A stainless connector sleeve passes through the end wall of a crawler's hull and has to be held from inside against a 2300 N pull. Measured from the wall's inner face, the sleeve shows an M18 x 1 thread from 1.4 to 5 mm with a 0.7 mm end chamfer and two flats 17 mm apart; the hole in the aluminium wall is up to 19.8 mm across. Whatever holds it, and the tool that tightens it to 15 N m, can come only in a straight line through a 26 mm hole in the opposite wall, with wires running out of the sleeve's middle. The hull is dry inside; 60 a year.

The 26 mm hole decides the shape. A hexagon nut 24 across flats measures 27.7 over its corners and would not pass; a round one of 24 does. Four slots, 3.5 wide and 1.5 deep, in its outer face take a hollow peg socket that slips over the wires and needs no room around the nut.

It is turned from C360 brass, which cuts cleanly and does not gall on the stainless thread.

It is 5 thick, level with the end of the sleeve. After relief and chamfer about 2.9 mm of thread engages, less what the flats and slots take away, so the pull shears it with roughly 2300 / (π × 18 × 2.9 × 0.5 × 0.73) = 38 MPa. Against the wall it bears on at least 122 mm² outside the hole, 19 MPa from the pull, which aluminium stands.

The part in OpenSCAD (millimetres):

```openscad
// Sleeve nut.

$fn = 96;

EDGE = 0.3;  // edge break and lead-in
TETHER_WALL = 6;
SHANK_THREAD = [18, 1];
SHANK_LENGTH = 11;
NUT = [24, SHANK_LENGTH - TETHER_WALL];
NUT_SLOT = [3.5, 1.5];  // for a peg socket

eps = 0.01;

module half_section() {
    bore = SHANK_THREAD[0] / 2;
    rim = NUT[0] / 2;
    polygon([
        [bore, 0],
        [rim - EDGE, 0],
        [rim, EDGE],
        [rim, NUT[1] - EDGE],
        [rim - EDGE, NUT[1]],
        [bore, NUT[1]]
    ]);
}

module nut() {
    difference() {
        rotate_extrude() half_section();
        for (angle = [0, 90])
            rotate([0, 0, angle])
                translate([-NUT[0], -NUT_SLOT[0] / 2, NUT[1] - NUT_SLOT[1]])
                    cube([2 * NUT[0], NUT_SLOT[0], NUT_SLOT[1] + eps]);
    }
}

nut();
```
